A buoyancy system moves oil between a reservoir inside the hull and a bladder in the sea. Design the block that joins pump and return valve to both lines.

It mounts on a bulkhead. From the datum on that face there is room for 26 mm below and 43 mm above. M5 screws come through the bulkhead 25 mm either side, 18 mm below. Its 17 mm access holes, at 9 mm port and 8 up, and 9 mm starboard and 8 down, must reach the bladder and reservoir lines for bleeding and filling.

Pump and valve each have a 36 mm square flange with two oil ports 16 mm apart vertically, sealed by 6 x 1.5 mm O-rings, and two M3 screws on a diagonal, 14.5 mm out each way: upper starboard and lower port. A check valve, 5.5 x 8 mm, guards the pump's outlet. Hose fittings and plugs are M10x1 with O-rings.

The bladder line sees 30 bar. Six a year.

Both units bridge the same two lines, so two straight galleries are enough: the upper to the bladder, entered from port, and the lower to the reservoir, from starboard. They lie 16 mm apart to match the flanges' ports. Each is a 9 mm blind drilling whose mouth is the M10x1 hose port, so neither mouth needs a plug.

Pump and valve sit side by side, 38 mm between centres, which leaves 2 mm between flanges. That makes a block of 80 x 50 x 30 mm, within the room below. From the back, 5.5 mm reamed ways meet the galleries, and one of them houses the check valve. That way has no shoulder, so the valve is bonded in with retaining compound, which also seals it: 30 bar push it toward the pump with 3 × 23.8 = 71 N, or 0.5 MPa on the bond. Pockets 1.15 mm deep squeeze the O-rings by 23%. From the front, two M10x1 ports open into the galleries behind the access holes.

Between the galleries 7 mm of metal is left: 3 × 9 / 7 = 4 MPa. Aluminium 6061-T6 is ample, and it mills and drills quickly.

CAD program (CadQuery, mm):

```python
"""Manifold. Two galleries: the lower to the reservoir, the upper to the bladder. The pump and the return valve each bridge them.

With the reservoir's piston at its empty end and the return valve open, the air is drawn off at the upper plug and 0.9 L of oil is metered in at the lower."""

import math
import cadquery as cq

OIL_SEAT = (11.1, 1.6)
MANIFOLD_T = 30
MANIFOLD_W = 80
MANIFOLD_H = 50
GALLERY_X, GALLERY_Z, PUMP_Y, UNIT_BOLT = -15, 8, 19, 14.5
FILL_PORTS = ((9, GALLERY_Z), (-9, -GALLERY_Z))  # to bleed and to fill, reached through the aft bulkhead
SEAL_POCKET = (4.5, 1.15)
PITCH = {3: 0.5, 4: 0.7, 5: 0.8, 6: 1, 8: 1.25, 10: 1.5, 12: 1.75}
FWD, AFT = (1, 0, 0), (-1, 0, 0)


def on(x, spots):
    return [(x, y, z) for y, z in spots]


def both(y, z):
    return [(-y, z), (y, z)]


def drilled(part, points, along, d, depth, tap=0, tap_depth=0, flat=False):
    """Takes holes out of the part; depth is that of the full diameter."""
    r = d / 2
    lead = min(r, 2)
    mouth = [(tap / 2, -lead), (tap / 2, tap_depth), (r, tap_depth)] if tap else [(r, -lead)]
    profile = [(0, -lead), *mouth, (r, depth)]
    profile.append((0, depth + (0 if flat else r * math.tan(math.radians(31)))))
    tool = cq.Workplane("XZ").polyline(profile).close().revolve(360, (0, 0, 0), (0, 1, 0)).val()
    for point in points:
        part = part.cut(cq.Workplane(obj=tool.moved(cq.Plane(origin=point, normal=along).location)))
    return part


def tapped(part, points, along, size, depth, pitch=None, drill_depth=None):
    """depth is the thread's; the drill goes two and a half pitches further."""
    pitch = pitch or PITCH[size]
    d = round((size - pitch) * 20) / 20
    return drilled(part, points, along, d, drill_depth or depth + 2.5 * pitch, tap=size, tap_depth=depth)


MANIFOLD_SCREWS = both(25, -18)
UNIT_SCREWS = ((-UNIT_BOLT, UNIT_BOLT), (UNIT_BOLT, -UNIT_BOLT))


def about(centre, spots):
    return [(centre[0] + y, centre[1] + z) for y, z in spots]


OIL_WAYS = [(y, z) for y in (-PUMP_Y, PUMP_Y) for z in (-GALLERY_Z, GALLERY_Z)]
CHECK_R = 2.75

manifold = (
    cq.Workplane("XY")
    .box(MANIFOLD_T, MANIFOLD_W, MANIFOLD_H)
    .translate((-MANIFOLD_T / 2, 0, 0))
    .edges("|X")
    .fillet(3)
)

# galleries
for side in (1, -1):
    mouth = [(GALLERY_X, side * MANIFOLD_W / 2, side * GALLERY_Z)]
    manifold = drilled(manifold, mouth, (0, -side, 0), *OIL_SEAT)
    manifold = tapped(manifold, mouth, (0, -side, 0), 10, 10, 1, drill_depth=MANIFOLD_W / 2 + PUMP_Y + 4)

# fill
manifold = drilled(manifold, on(0, FILL_PORTS), AFT, *OIL_SEAT)
manifold = tapped(manifold, on(0, FILL_PORTS), AFT, 10, 10, 1)

# seals and ways
manifold = drilled(manifold, on(-MANIFOLD_T, OIL_WAYS), FWD, 2 * SEAL_POCKET[0], SEAL_POCKET[1], flat=True)
manifold = drilled(manifold, on(-MANIFOLD_T, OIL_WAYS), FWD, 2 * CHECK_R, MANIFOLD_T + GALLERY_X - 1)

# units
unit_spots = [p for y in (-PUMP_Y, PUMP_Y) for p in about((y, 0), UNIT_SCREWS)]
manifold = tapped(manifold, on(-MANIFOLD_T, unit_spots), FWD, 3, 7)

# bulkhead
manifold = tapped(manifold, on(0, MANIFOLD_SCREWS), AFT, 5, 10)

result = manifold
```
